The link between a robot's shoulder and elbow needs its long middle piece.

Two end pieces plug into it. Their shoulders must end up 252.5 mm apart, and their spigots are 58.7 mm in diameter, 25 mm long at the shoulder and 18 mm at the elbow. Each end piece has a hole for a 3 mm pin, 14 mm from its shoulder. Both pins lie on the same side and fix the angle between the two joints' axes. The elbow's end piece is 63 mm across, and the link shouldn't stand out beyond it. Power and data wires run through the inside.

With 6 kg held out, bending is 94 N·m at the shoulder end and 46 N·m at the elbow end. An emergency stop brings up to 220 N·m. Beyond the elbow the arm reaches another 466 mm, so stiffness matters. One per robot, 40 robots a year.

The spigots and the 63 mm limit leave room for a standard drawn tube of 63 x 2 mm in 6061. Its bore stays as drawn: at 59 mm there is 0.15 mm a side round the spigots, which adhesive fills, so no boring is needed.

The section modulus is 5,665 mm³. An emergency stop then gives 220,000 / 5,665 = 39 MPa, far below the yield of 6061-T6. Stiffness is the better test. With about 70 N·m on average over 252.5 mm, the tube bends by 1.4 mrad, which lowers the flange about 0.9 mm. The sag is elastic and comes back the same each time. A 1 mm wall would nearly double it.

The tube is faced to 252.5 mm and chamfered at both ends. One jig reams both pin holes, 14 mm from each end and in line, because any twist between them would turn one joint's axis against the other. Then the outside is painted. The bore, the end faces and the pin holes are masked, because the adhesive must grip bare metal and the pins are pressed in.

The model, in build123d:

```python
"""Upper arm tube."""

import math
from dataclasses import dataclass
from build123d import *

DOWN = (Align.CENTER, Align.CENTER, Align.MAX)
PITCH = {2: 0.4, 2.5: 0.45, 3: 0.5, 4: 0.7, 5: 0.8, 6: 1, 8: 1.25, 12: 1.75}
TAP_DRILL = {2: 1.6, 2.5: 2.05, 3: 2.5, 4: 3.3, 5: 4.2, 6: 5, 8: 6.8, 12: 10.2}
EDGE = 0.3
UPPER_ARM = 375


@dataclass(frozen=True)
class Coupling:
    """A spigot, a ring of screws and a dowel at 180 degrees"""
    pilot: float
    radius: float
    thread: float
    angles: tuple
    dowel: float
    grip: float  # of the corner under the screw heads
    front_screw: int  # length into an output flange or a link's end
    rear_screw: int  # length through an end bell into a housing


EIGHT = tuple(22.5 + 45 * k for k in range(8))
COUPLING_88 = Coupling(70, 40.5, 4, EIGHT, 3, 5, 12, 16)
COUPLING_73 = Coupling(57, 32.5, 3, EIGHT, 3, 4, 10, 14)
COUPLING_LINK = Coupling(44, 25.5, 4, (60, 120, 240, 300), 3, 3, 10, 10)


@dataclass(frozen=True)
class Servo:
    """A hollow joint unit. Its output face lies on z = 0 and the rest follows along +z."""
    d: int
    length: float
    coupling: Coupling
    flange: float  # thickness of the output flange
    seal_room: float  # from the flange to the output bearing
    seal: tuple  # bore, outside, width
    roller: tuple  # crossed roller bearing: bore, outside, width, rollers' circle, roller
    gear: int  # strain wave size: pitch circle in tenths of an inch
    gear_od: float
    spline_w: float
    cup: float  # from the flexspline's boss to the back of the circular spline
    boss: tuple  # of the flexspline: diameter, thickness
    nut: float  # thickness of the nut ring
    case_screws: tuple  # circle radius, thread, length, count
    hub_screws: tuple  # they clamp the flexspline, and their friction carries the torque; M6 are tightened to 12 N m, M5 to 7 and M3 to 1.8
    bulkhead: float
    motor: tuple  # outside, length over the windings, end winding, air gap diameter, rotor bore
    motor_nm: tuple  # continuous, peak
    front: tuple  # rotor bearings, sealed: number, bore, outside, width; this one floats on the wave washer
    rear: tuple  # and this one is clamped, and takes the gear's thrust both ways
    steady: tuple  # this one centres the cable tube's free end, which slides in it as the joint warms
    wave: tuple  # wave washer: outside, inside, sheet, working height
    clip: tuple  # DIN 471 circlip in front of the wave generator: thickness, groove, height of the lugs
    tube_seal: float  # outside of the seal between motor shaft and cable tube
    dish: float  # inside of the end bell
    bell_thread: float
    lead: tuple  # phase lead: radius of its way, diameter of the bundle, one PTFE wire
    brake: tuple  # outside, length, N m, W
    brake_screws: tuple  # circle radius, thread, length, how deep their heads are sunk
    tube: tuple  # cable tube: outside, bore
    rated: float
    peak: float
    speed: float

    wrist = property(lambda s: s.gear < 20)
    skirt_z = property(lambda s: s.flange + 0.5)
    roller_z = property(lambda s: s.flange + s.seal_room)
    case_head_z = property(lambda s: s.roller_z - RETAINER_GRIP)
    boss_z = property(lambda s: s.roller_z + s.roller[2])
    nut_z = property(lambda s: s.boss_z + s.boss[1])
    bulkhead_z = property(lambda s: s.boss_z + s.cup)
    spline_z = property(lambda s: s.bulkhead_z - s.spline_w)
    nose_z = property(lambda s: s.spline_z - 3)
    cam_end = property(lambda s: s.bulkhead_z - 0.8)
    washer_z = property(lambda s: s.bulkhead_z + LIP)
    front_ball_z = property(lambda s: s.washer_z + s.wave[3])
    motor_z = property(lambda s: s.bulkhead_z + s.bulkhead + 1)
    stack_z = property(lambda s: s.motor_z + s.motor[2])
    stack = property(lambda s: s.motor[1] - 2 * s.motor[2])
    bell_z = property(lambda s: s.motor_z + s.motor[1] + 1)
    bell = property(lambda s: s.rear[3])
    dish_z = property(lambda s: s.bell_z + s.bell)
    housing_end = property(lambda s: s.length - BELL_FLANGE)
    post_z = property(lambda s: s.dish_z + s.brake[1])
    encoder_z = property(lambda s: s.post_z + STANDOFFS[0])
    rotor_scale_z = property(lambda s: s.encoder_z - SCAN)  # the magnetised faces of the two encoder rings
    output_scale_z = property(lambda s: s.encoder_z + BOARD_T + SCAN)
    hub_z = property(lambda s: s.dish_z + BRAKE_HUB)  # the encoder hub stands on the brake's
    hub_end = property(lambda s: s.rotor_scale_z - SCALE_T)
    steady_z = property(lambda s: s.hub_end - SCALE_SPIGOT - BALL_ROOM - s.steady[3])
    shaft_end = property(lambda s: s.steady_z - EDGE)
    tube_end = property(lambda s: s.output_scale_z + SCALE_T - SCALE_STOP - SHIM)
    driver_z = property(lambda s: s.encoder_z + BOARD_T + STANDOFFS[1])
    top_z = property(lambda s: s.driver_z + BOARD_T)
    tube_z = property(lambda s: s.boss_z - TUBE_PILOT)
    collar_z = property(lambda s: s.nut_z + s.nut)
    hub_seat_z = property(lambda s: s.collar_z - s.hub_screws[2])
    gear_screw = property(lambda s: s.case_screws[2] - GEAR_SCREW_SHORT)
    pitch_d = property(lambda s: s.gear * 2.54)
    shaft_bore = property(lambda s: s.tube[0] + 1)
    nose_d = property(lambda s: s.front[1] - 1)
    hub_bore = property(lambda s: s.rear[1] - 1)
    scale_bore = property(lambda s: s.rear[1] - 2)
    board = property(lambda s: WRIST_BOARD if s.wrist else MAIN_BOARD)


@dataclass(frozen=True)
class Driver:
    """A driver board, with the bus that is soldered to it and leads toward the base"""
    name: str
    outside: float
    bore: float
    grommet: float  # its bore, which grips the strands
    strand: float  # of the bus: a PTFE wire, or the three thin ones twisted together
    tail: tuple  # where the bus is soldered on: x, y, pitch and diameter of its two holes
    tail_turn: float
    phases: tuple  # where the motor's wires are soldered on: x, pitch, hole
    brake_at: tuple  # where the brake's lead comes up


MAIN_BOARD = Driver("Main driver board", 56, 12, 4.2, 2.1, (1.5, -23, 6, 2.15), 0, (23.3, 9, 1.75), (0, 21.5))
WRIST_BOARD = Driver("Wrist driver board", 39, 8, 2.6, 1.3, (-11, 6, 4.6, 1.15), 90, (17.3, 3, 0.85), (15.2, 4.3))
RETAINER_GRIP = 2
LIP = 1
BELL_FLANGE = 3
TUBE_PILOT = 3
GEAR_SCREW_SHORT = 10  # two screws so much shorter than the case's hold the gear together until the motor is on it
BRAKE_HUB = 4.5
BOARD_T = 1.6
STANDOFFS = (4, 5)
SCALE_T = 1.5
SCALE_STOP = 0.5
SCALE_SPIGOT, BALL_ROOM = 1.2, 0.1  # the rotor's ring centres in the seat of the tube's bearing
SHIM = 0.5  # on the tube's end, picked from 0.1 to 1.5 for each joint, so that the output ring's air gap is 0.4 within 0.05
SCAN = 1.3
BALL_6805 = ("6805", 25, 37, 7)
BALL_6804 = ("6804", 20, 32, 7)
BALL_6702 = ("6702", 15, 21, 4)
S88 = Servo(88, 115, COUPLING_88, flange=7, seal_room=7.5, seal=(50, 58, 4), roller=(40, 65, 10, 52, 3.8),
            gear=25, gear_od=85, spline_w=10, cup=32, boss=(44, 6), nut=9, case_screws=(37.5, 4, 50, 8), hub_screws=(15, 6, 35, 8),
            bulkhead=10.5, motor=(75, 32, 5, 46, 26), motor_nm=(1.4, 2.6), front=BALL_6805, rear=BALL_6804, steady=BALL_6702, wave=(36.6, 31, 0.45, 1.6), clip=(1.2, 22.9, 4.4),
            tube_seal=21, dish=67, bell_thread=2.5, lead=(30, 4.5, 1.8), brake=(55, 16, 1.6, 9), brake_screws=(23.7, 2.5, 20, 0), tube=(15, 13), rated=108, peak=157, speed=240)
S73 = Servo(73, 106, COUPLING_73, flange=6, seal_room=6.5, seal=(40, 47, 4), roller=(30, 55, 10, 42, 3.8),
            gear=20, gear_od=70, spline_w=7.5, cup=29, boss=(34, 4.5), nut=5, case_screws=(31, 3, 50, 8), hub_screws=(11.4, 5, 30, 8),
            bulkhead=8.5, motor=(60, 27, 4.5, 38, 26), motor_nm=(0.6, 1.5), front=BALL_6805, rear=BALL_6804, steady=BALL_6702, wave=(36.6, 31, 0.45, 1.6), clip=(1.2, 22.9, 4.4),
            tube_seal=21, dish=55, bell_thread=2.5, lead=(25.5, 3, 1.3), brake=(48, 16, 0.8, 8), brake_screws=(21, 2.5, 20, 0), tube=(15, 13), rated=48, peak=82, speed=180)


@dataclass(frozen=True)
class Corner:
    """A ball about the origin with one round leg along +x. The servo comes from -z and the cap from +z."""
    servo: Servo
    r: float
    seat: float  # the servo's end face lies this far under the centre
    leg: float
    bevel: float
    ring: Coupling  # on the leg's end
    window: tuple  # cable way through the leg: diameter, height of its centre

    mouth = property(lambda c: c.servo.d / 2 + 0.5)
    room = property(lambda c: c.r - CORNER_WALL)
    floor = property(lambda c: c.servo.coupling.grip - c.seat)


C88 = Corner(S88, 45.5, 10, 52, 0.5, COUPLING_88, (34, 13))
C73 = Corner(S73, 37, 7, 41, 2, COUPLING_LINK, (23, 9))
CORNER_WALL = 2.5
LINK_D, LINK_WALL = 63, 2
CONE_H = 28
PLUG_FLANGE = 1.5
LINK_PIN, LINK_PIN_IN = (3, 6), 14  # diameter and length of the pin that clocks each end piece to its tube, and how far it lies from the tube's end
UPPER_TUBE = UPPER_ARM - C88.leg - CONE_H - PLUG_FLANGE - C73.leg


@dataclass(frozen=True)
class Holes:
    """Like holes, entered at the points and drilled along way; d is the thread's or the reamer's size."""
    points: tuple
    way: Vector
    d: float
    depth: float
    kind: str = "drill"  # drill, flat, tap or ream
    through: bool = True
    sink: float = 0  # diameter of a 90 degree countersink
    pitch: float = 0

    lead = property(lambda h: h.pitch or PITCH[h.d])
    core = property(lambda h: h.d if h.kind in ("drill", "flat") else round(h.d - 0.15, 1) if h.kind == "ream" else h.d - h.pitch if h.pitch else TAP_DRILL[h.d])
    run_out = property(lambda h: 0 if h.through or h.kind in ("drill", "flat") else 0.8 if h.kind == "ream" else round(1.5 * h.lead + 0.2, 1))


def circle(radius, angles, z):
    return tuple(Vector(radius * math.cos(math.radians(a)), radius * math.sin(math.radians(a)), z) for a in angles)


def drill(*sets):
    """Cuts the holes in the part that is being built."""
    for h in sets:
        with Locations(*[Plane(p, z_dir=-h.way) for p in h.points]):
            Cylinder(h.d / 2, h.depth, align=DOWN, mode=Mode.SUBTRACT)
            if h.run_out:
                Cylinder(h.core / 2, h.depth + h.run_out, align=DOWN, mode=Mode.SUBTRACT)
            if h.sink:
                Cone(h.d / 2, h.sink / 2, (h.sink - h.d) / 2, align=DOWN, mode=Mode.SUBTRACT)


def section(points, edge=EDGE):
    """The half section of a round piece from (radius, z) points, anticlockwise. Square outer edges are broken; a third number is a chamfer, or a radius if negative."""
    corners = []
    for before, here, after in zip(points[-1:] + points[:-1], points, points[1:] + points[:1]):
        p = Vector(*here[:2])
        a, b = Vector(*before[:2]) - p, Vector(*after[:2]) - p
        square = abs(a.dot(b)) < 1e-6 and b.cross(a).Z > 0 and p.X > 0 and min(a.length, b.length) > 2.2 * edge
        size = here[2] if len(here) > 2 else edge * square
        corners += [(p + a.normalized() * size, 0), (p + b.normalized() * size, 0)] if size > 0 else [(p, -size)]
    with BuildSketch(Plane.XZ) as half:
        Polygon(*[(p.X, p.Y) for p, _ in corners], align=None)
        for p, radius in corners:
            if radius:
                fillet(half.vertices().sort_by_distance(p)[0], radius)
    return half.sketch


def ring_outline(bore, outside, z0, z1):
    return [(bore / 2, z0), (outside / 2, z0), (outside / 2, z1), (bore / 2, z1)]


def link_pin_holes(radius, angles, z, wall):
    return [Holes((p,), Vector(-p.X, -p.Y, 0).normalized(), LINK_PIN[0] - 0.02, wall + 0.2, "ream") for p in circle(radius, angles, z)]


def link_tube_outline(length):
    return ring_outline(LINK_D - 2 * LINK_WALL, LINK_D, 0, length)


def link_tube_holes(length):
    return [hole for z in (LINK_PIN_IN, length - LINK_PIN_IN) for hole in link_pin_holes(LINK_D / 2, [0], z, LINK_WALL)]


length = UPPER_TUBE

with BuildPart() as tube:
    revolve(section(link_tube_outline(length)), Axis.Z)
    drill(*link_tube_holes(length))

result = tube.part
```
